A short pillar carries the far bearing of a wooden rotor on top of a timber post.
- Below: a pine post, 54 mm square, its top end grain being the datum. It may be drilled up to 50 mm deep to suit.
- Above: a steel bearing eye, 12 mm thick, with a flat underside 51.25 mm above the datum. An M6 x 1 thread runs up from the flat and breaks into the bearing seat after 10 mm; nothing may touch the bearing there.
- The rotor axis lies 21 mm above the flat. The eye must seat firmly on the pillar and be turnable to face the rotor before fixing.
- Load: about 21 N at the axis, in any level direction.
- Dry indoor air, no maintenance.
- Make one.

Bright round bar, 12.7 mm across, needs turning only at its ends. It goes 45 mm into the post, where glue along the whole length holds it, and it can be turned to face the rotor before the glue sets. With 51.25 mm standing free, the body is 96.25 mm long.

The top is a 9 mm M6 stud. That is 1 mm less than the eye's thread, so it stops short of the bearing. A 2 mm relief of 4.6 mm diameter lets the eye screw down until its flat sits on the stem's shoulder. The relief is the weakest section: 21 N on a 21 mm lever is 440 N mm, over a modulus of 9.6 mm³ about 46 MPa, even if the shoulder gave no help.

Free-cutting steel suits the thread. The stem is zinc plated, with the thread masked so that it keeps its fit. A small chamfer at the foot leads it into the hole.

The part in FreeCAD (millimetres):

```python
"""Eye stem, upright. z = 0 is the shoulder on which the eye's flat sits, 51.25 mm above the post's top. Names in _Z are heights above the floor."""

import FreeCAD as App
import Part
from FreeCAD import Vector

FOOT_H = 5
PLATE_T = 6.35
BOARD_T = 25.4
PLATE_Z = FOOT_H + PLATE_T
DECK_Z = PLATE_Z + BOARD_T
FAR_POST_H = 124
AXIS_Z = 233
EYE_FLAT = 21
STEM_D = 12.7
STEM_SEAT = 45
STUD_D = 6
STUD_L = 9
STUD_RELIEF_D = 4.6
STUD_RELIEF = 2
STEM_L = AXIS_Z - EYE_FLAT - DECK_Z - FAR_POST_H + STEM_SEAT
LEAD = 0.4


def half_section(points):
    """A turned piece's half section from (radius, z)."""
    corners = [Vector(x, 0, z) for x, z in points]
    return Part.Face(Part.makePolygon(corners + corners[:1]))


r, stud = STEM_D / 2, STUD_D / 2
section = half_section([(0, -STEM_L), (r - LEAD, -STEM_L), (r, LEAD - STEM_L), (r, 0), (STUD_RELIEF_D / 2, 0), (STUD_RELIEF_D / 2, STUD_RELIEF),
                        (stud, STUD_RELIEF), (stud, STUD_L - 2 * LEAD), (stud - 2 * LEAD, STUD_L), (0, STUD_L)])
stem = section.revolve(Vector(0, 0, 0), Vector(0, 0, 1), 360)

result = stem
Part.show(result)
```
